Beside each front footwell a sheet-metal box covers the rover's shoulder drive. You design its inner wall, which also stiffens the box.

Datum is the shoulder's axis. The floor is 424 mm below it and the bulkhead 197 mm ahead. The box's bent cover ends at this wall. Its outer face stands 113 mm behind the axis, slopes forward from 93 mm above the axis and, from 71 mm behind it, runs level at 171 mm. Its two corners have 40 and 30 mm radii.

The drive is held by twelve M8 screws on a 176 mm circle, with heads 13 mm across, put in and taken out through this wall. A removable lid must close that access against dust.

A side load on the wheel puts up to 5 kN into the wall, vertically in its plane. One wall serves each side of the vehicle, four a year in all.

The wall is flat, so it needs no bending: 3 mm 5052 sheet, cut by laser, which also welds well to the box. Its outline follows the cover's outer face, so one seam closes the whole edge. Being flat, the same part fits left and right.

The screw heads reach 189 mm across their circle. A 196 mm hole on the shoulder's axis lets them and a key through. It leaves 15 mm of sheet toward the footwell.

Six M3 threads on a 208 mm circle hold the lid, and 3 mm of sheet gives them six turns.

At the hole's middle 114 mm of width remains. There 5 kN over 342 mm² gives 15 MPa on average, but the hole lies off the wall's middle and leaves strips of 15 and 99 mm, their middles 253 mm apart. With the load midway across the wall, 106 mm from the middle of the wide strip, the narrow one takes 106/253 of it: 2.1 kN over 45 mm², or 46 MPa. Softened by the weld, 5052 still yields no lower than about 65 MPa, and the cover welded along the narrow strip helps to carry the load, so the wall holds with this opening.

The model, in FreeCAD:

```python
"""Tower wall, in the vehicle's coordinates: x toward the tail, z up from the ground. The shoulder's axis, the brief's datum, is at x = -785, z = 872."""

import math
import FreeCAD as App
import Part
from FreeCAD import Vector

SHOULDER_X, SHOULDER_Z = 785, 872
SEAM = 0.06
BELLY_Z = 445
BELLY_T = 3
END_X = 985
PANEL_T = 3
FLOOR_Z = BELLY_Z + BELLY_T
LEDGE_Z = 1043
DOOR_FRONT = -672
TOWER = [(DOOR_FRONT, FLOOR_Z), (DOOR_FRONT, 965, 40), (-714, LEDGE_Z, 30), (PANEL_T + SEAM - END_X, LEDGE_Z)]
HATCH_D = 196
HATCH_PCD = 208


def path(points, radii):
    """A closed line through the points, each corner rounded by its radius."""
    edges, corners = [], []
    for k, (p, r) in enumerate(zip(points, radii)):
        if not r:
            corners.append((p, None, p))
            continue
        a, b = (points[k - 1] - p).normalize(), (points[(k + 1) % len(points)] - p).normalize()
        half = a.getAngle(b) / 2
        corners.append((p + a * (r / math.tan(half)), p + (a + b).normalize() * (r / math.sin(half) - r), p + b * (r / math.tan(half))))
    for k, (start, middle, end) in enumerate(corners):
        if middle is not None:
            edges.append(Part.Arc(start, middle, end).toShape())
        edges.append(Part.LineSegment(end, corners[(k + 1) % len(corners)][0]).toShape())
    return Part.Wire(edges)


def outline(corners):
    """A flat face in x and z, its corners (x, z) or (x, z, radius)."""
    return Part.Face(path([Vector(c[0], 0, c[1]) for c in corners], [c[2] if len(c) > 2 else 0 for c in corners]))


def polar(r, angle):
    return r * math.cos(math.radians(angle)), r * math.sin(math.radians(angle))


def circle_of(pcd, count, start=0):
    return [polar(pcd / 2, start + k * 360 / count) for k in range(count)]


def holes(places, d, depth):
    return [Part.makeCylinder(d / 2, depth, Vector(x, 0, z), SIDE) for x, z in places]


SIDE = Vector(0, -1, 0)  # sketches in x and z; its heights run along -y
HATCH_SCREWS = circle_of(HATCH_PCD, 6, 30)

wall = outline([*TOWER, (TOWER[-1][0], FLOOR_Z)]).extrude(SIDE * PANEL_T)
wall = wall.cut(holes([(-SHOULDER_X, SHOULDER_Z)], HATCH_D, PANEL_T))
wall = wall.cut(holes([(x - SHOULDER_X, z + SHOULDER_Z) for x, z in HATCH_SCREWS], 3, PANEL_T))

result = wall
Part.show(result)
```
